- Damps an air spring by resisting the flow between its working chamber and its tank.
- Flow resistance wanted: about 7 x 10⁷ Pa s/m³ with room air. It must stay proportional to flow, so that moves of a few micrometres are damped too.
- It starts flush with the chamber's floor and passes down through a 3.5 mm aluminium partition, on the tank's axis. The hole there is 2.1 mm, and epoxy holds and seals the part in it.
- The tank below is 100 mm across and 18.5 mm deep, closed by a flat lid. Both ends must stay open.
- Pressure up to 4 bar, equal at both ends when at rest; damp room air, 5 to 40 °C.
- 800 a year.

Proportional resistance means smooth flow in a long, narrow passage, which a drilled hole in a 3.5 mm wall cannot give. I use stainless capillary, 2 mm outside with a 1 mm bore. Resistance is 128 x viscosity x length / (π x bore⁴), so 100 mm gives 7.3 x 10⁷ Pa s/m³.

That length does not fit straight into the tank. The tube drops 14 mm, turns level on a 5 mm radius, and comes back through a half circle of 10 mm radius. The tightest bend is 2.5 diameters, which keeps the bore open. The level part runs 7 mm clear of the lid and about 10 mm clear of the tank's wall, and the far end stays open in free air.

The part in build123d (millimetres):

```python
"""Orifice."""

from build123d import *

JET_D = 2
JET_BORE = 1
JET_DROP, JET_BEND, JET_LEGS, JET_LOOP = 14, 5, (22, 30), 10

reach, back = JET_BEND + JET_LEGS[0], 2 * JET_LOOP
with BuildPart() as jet:
    with BuildLine():
        FilletPolyline((0, 0, 0), (0, 0, -JET_DROP), (reach, 0, -JET_DROP), radius=JET_BEND)
        ThreePointArc((reach, 0, -JET_DROP), (reach + JET_LOOP, JET_LOOP, -JET_DROP), (reach, back, -JET_DROP))
        Line((reach, back, -JET_DROP), (reach - JET_LEGS[1], back, -JET_DROP))
    with BuildSketch():
        Circle(JET_D / 2)
        Circle(JET_BORE / 2, mode=Mode.SUBTRACT)
    sweep()

result = jet.part
```
